- Stands still in the middle of a robot's first joint and leads the motor cables up through it.
- Datum: underside of a horizontal wall in the fixed base, 25 thick, bored Ø60. The part goes in from below.
- Above it the part passes a reducer's input gear, bored Ø64 and turning at up to about 1,160 rpm.
- A shaft seal 60 × 72 × 8, fixed in a housing that turns at up to 32 rpm, lies 130 to 138 above the datum and runs on this part. Grease on the reducer's side must not get out, here or at the base.
- Cables: two of 12 mm, one of 11 and three of 7, which twist through ±170°.
- Number needed: 120 a year.

This is a seal's running surface as much as a cable guide, so it is turned from C45, ground where the seal runs, and blackened. Turning marks are a fine thread that can carry grease past the lip, so the outside is plunge-ground to Ra 0.2 to 0.8 µm from 125 mm above the datum up to the taper. The seal rubs at only 0.1 m/s, so I leave the steel unhardened.

The outside is 59.97 mm, to slide into the base and suit the seal. A 4 mm wall leaves a 52 mm bore; the six cables fill about a fifth of it and can twist freely. The tube rises 152 mm, 14 mm past the seal, and its top is tapered over the last 5 mm to open the lip when the tube is pushed up. The taper comes down to Ø56, which a seal for a 60 mm shaft needs; a shorter one that ends at Ø58 is 2 mm too big, and the lip can be caught and cut. This still leaves 9 mm of full diameter past the seal, and a rim 1 mm wide round the mouth of the bore.

A Ø100 × 6 flange stays under the wall and takes three M5 screws on Ø82. A groove 12 mm above it holds an O-ring with 2 mm cord, squeezed to 1.5 mm in the base's bore, so grease can't creep down. Both mouths of the bore are chamfered 1 mm for the cables.

The model, in CadQuery:

```python
"""Cable tube."""

import cadquery as cq

CLEAR = {3: 3.4, 4: 4.5, 5: 5.5, 6: 6.6, 8: 9, 10: 11, 12: 13.5, 16: 17.5}  # ISO 273, medium
TUBE_D, TUBE_BORE, TUBE_FLANGE, TUBE_FLANGE_T, TUBE_L = 60, 52, 100, 6, 152
TUBE_SCREWS = (82, 3)  # circle, count
TUBE_RING, TUBE_RING_AT, TUBE_GROOVE = (57, 2), 12, 3  # O-ring between tube and base, squeezed 25 %


def turn(profile):
    """Revolves a profile of (diameter, z) about z."""
    return cq.Workplane("XZ").polyline([(d / 2, z) for d, z in profile]).close().revolve(360, (0, 0), (0, 1))


tube = turn([
    (TUBE_BORE + 2, -TUBE_FLANGE_T),
    (TUBE_FLANGE, -TUBE_FLANGE_T),
    (TUBE_FLANGE, 0),
    (TUBE_D - 0.03, 0),
    (TUBE_D - 0.03, TUBE_L - 5),
    (TUBE_D - 4, TUBE_L),
    (TUBE_BORE + 2, TUBE_L),
    (TUBE_BORE, TUBE_L - 1),
    (TUBE_BORE, 1 - TUBE_FLANGE_T),
])

groove = (
    cq.Workplane("XY", origin=(0, 0, TUBE_RING_AT - TUBE_GROOVE / 2))
    .circle((TUBE_D + 1) / 2)
    .circle(TUBE_RING[0] / 2)
    .extrude(TUBE_GROOVE)
)
tube = tube.cut(groove)

screws = (
    cq.Workplane("XY")
    .polarArray(TUBE_SCREWS[0] / 2, 0, 360, TUBE_SCREWS[1])
    .circle(CLEAR[5] / 2)
    .extrude(-TUBE_FLANGE_T)
)
tube = tube.cut(screws)

result = tube
```
